A small wheel behind a floor squeegee limits how far its rubber blades can bend over. It turns on a fixed steel sleeve, 10 mm in diameter, between two lugs 17 mm apart. With the blades standing straight, the sleeve's centre can be set between 19 and 25 mm above the floor, and the wheel should touch down once the blades have sunk by 1 to 7 mm. At worst it bears the squeegee's whole 150 N, at 4 km/h, in dirty water and without grease. It mustn't mark the floor or dig in when the squeegee swings sideways. One goes on each machine, 300 a year.

The settings give the size directly: 19 less 1, or 25 less 7, makes a radius of 18 mm, so the wheel is 36 mm across. At 16 mm wide it keeps 1 mm of play between the lugs.

I turn it from acetal bar in two set-ups. Acetal slides along the steel lugs without grease, doesn't swell much in water and is kind to the floor. The number is too small for a mould. The bore is 12 mm, for a pressed-in dry-running bush 10 x 12 x 15 that turns on the sleeve. With all 150 N on it, a bare acetal bore would carry 150 / (10 x 16) = 0.9 MPa, which is low for this plastic. At 4 km/h it would also rub at 0.3 m/s, which is hard on dry acetal under that load: 0.94 x 0.31 = 0.29 MPa m/s, where plain acetal stands about 0.1. It would run hot and wear out if that load lasts. The bush carries 150 / (10 x 15) = 1.0 MPa, which makes 0.31 MPa m/s, so I ask for a plastic rated for water and for at least 0.6 MPa m/s. Its wear is still to be tested. The bush is bought, and the model below shows the wheel without it. Both rims are rounded by 4 mm, so that the wheel slides over joints when it is dragged sideways, and a flat tread of 8 mm remains.

CAD program (FreeCAD, mm):

```python
"""Tail wheel."""

import FreeCAD as App
import Part
from FreeCAD import Vector

TAIL_D = 36
TAIL_W = 16
TAIL_BORE = 12  # for a pressed-in dry-running bush 10 x 12 x 15

wheel = Part.makeCylinder(TAIL_D / 2, TAIL_W, Vector(0, 0, -TAIL_W / 2))
rims = [e for e in wheel.Edges if isinstance(e.Curve, Part.Circle)]
wheel = wheel.makeFillet(4, rims)
wheel = wheel.cut(Part.makeCylinder(TAIL_BORE / 2, TAIL_W + 2, Vector(0, 0, -TAIL_W / 2 - 1)))

result = wheel
Part.show(result)
```
